- Body of a control cabinet on a tank-roof trolley, 20 a year. Separate end plates, top rim and lid close it; IP54.
- Datum: centre of the floor's underside; x toward the roof's centre, y along the rim.
- Stands on four M6 rubber mounts at x ±160, y ±560. They sit on two frame tubes, 100 mm wide, which run along y 20 mm below the floor; the floor's glands must pass beside these.
- Holds a panel 400 × 1,156 mm; devices reach 180 mm up, wiring 255.
- Room: 1,400 mm in y; x from −395 to 300. On the +x side, fittings can pass the frame only between z −20 and 180.
- +x side: supply inlet (57 mm hole) at y −330; stop button −150 and key switch 170 (22 mm); fan and filter (124 mm square) at 40 and −540, flanges 152 mm.
- −x side: one M25 and five M16 glands, and an M16 antenna. Floor: one M25, five M16.
- An earth stud inside.

The wiring height and the frame's room leave a box 540 wide, 1,360 long and 270 high, with 20 mm free at each end. At this volume I laser-cut it from 2 mm DC01 and fold it as a plain U. Two long bends make floor and both sides; the ends stay open for their plates, so no corner has to be folded shut.

Every opening is cut in the flat blank, which saves drilling a finished box. Ports and vents on the sides are centred 90 mm above the floor. There the 152 mm filter flanges run from 14 to 166 mm and pass between the frame's tubes, and the plugs and buttons can be reached from the roof.

Inlet and filters get 6.4 mm holes for pressed-in M5 nuts, because 2 mm sheet holds too little thread. The floor has 6.6 mm holes for the mounts and a 6 mm hole for the earth stud.

The model, in CadQuery:

```python
"""Trolley box."""

import cadquery as cq

SIDES = (-1, 1)
BOX_W = 540
BOX_H = 270
BOX_T = 2
PORT_Z = 90
INLET_HOLE, INLET_SCREWS = 57, [(sx * 30, sy * 30) for sx in SIDES for sy in SIDES]  # IEC 60309 flange
VENT_HOLE = 124
VENT_Z = 90
VENT_SCREWS = [(sx * 68, sy * 68) for sx in SIDES for sy in SIDES]
CLINCH = {4: (5.4, 7.9), 5: (6.4, 8.7)}  # self-clinching nuts: hole, body
CLINCH_HOLE = CLINCH[5][0]
EARTH_STUD_D = 6
EARTH_PITCH = 30
EARTH_BESIDE = (25, -50)  # the body's own stud, from the panel's edge and its last stud

LENGTH = 1360
MOUNTS = (160, 560)
PANEL_X = (-200, 200)
FLOOR_X = 240
INLET = (1, -330)
STOP = [(1, -150)]
KEY = [(1, 170)]
ANTENNA = [(-1, 240)]
BIG = [(-1, 330), (0, 510)]
SMALL = [(-1, 425), (-1, 480), (-1, 610), (0, 570), (0, 630), (-1, 380), (-1, 545), (0, -250), (0, 250), (0, -70)]
VENTS = (40, -540)
EARTH = (100, -450)


def port(wall, along):
    """The centre of a port, in the plane of its wall or of the floor."""
    return (along, PORT_Z) if wall else (FLOOR_X, along)


def drill(body, d, wall, spots):
    """Holes through a side wall (-1 or 1) or the floor (0)."""
    face = cq.Workplane("YZ", origin=(wall * BOX_W / 2, 0, 0)) if wall else cq.Workplane("XY")
    return body.cut(face.pushPoints(spots).circle(d / 2).extrude(5, both=True))


def fitting_spots():
    """The screws of the inlet and of the vents."""
    inlet_y, inlet_z = port(*INLET)
    return [(inlet_y + y, inlet_z + z) for y, z in INLET_SCREWS] + [(along + y, VENT_Z + z) for along in VENTS for y, z in VENT_SCREWS]


mount_spots = [(sx * MOUNTS[0], sy * MOUNTS[1]) for sx in SIDES for sy in SIDES]
body_earth_spot = (PANEL_X[1] + EARTH_BESIDE[0], EARTH[1] + 2 * EARTH_PITCH + EARTH_BESIDE[1])

# folded sheet, open at the top and at both ends
inside = (
    cq.Workplane("XY", origin=(0, 0, BOX_T))
    .box(BOX_W - 2 * BOX_T, LENGTH, BOX_H, centered=(True, True, False))
    .edges("|Y and <Z")
    .fillet(BOX_T)
)
body = (
    cq.Workplane("XY")
    .box(BOX_W, LENGTH, BOX_H, centered=(True, True, False))
    .edges("|Y and <Z")
    .fillet(2 * BOX_T)
    .cut(inside)
)

body = drill(body, CLINCH_HOLE, 1, fitting_spots())
for d, ports in ((INLET_HOLE, [INLET]), (22.5, STOP + KEY), (25.5, BIG), (16.5, SMALL + ANTENNA)):
    for wall, along in ports:
        body = drill(body, d, wall, [port(wall, along)])
body = drill(body, 6.6, 0, mount_spots)
body = drill(body, EARTH_STUD_D, 0, [body_earth_spot])

for along in VENTS:
    opening = (
        cq.Workplane("YZ", origin=(BOX_W / 2, along, VENT_Z))
        .box(VENT_HOLE, VENT_HOLE, 4 * BOX_T)
        .edges("|X")
        .fillet(4)
    )
    body = body.cut(opening)

result = body
```
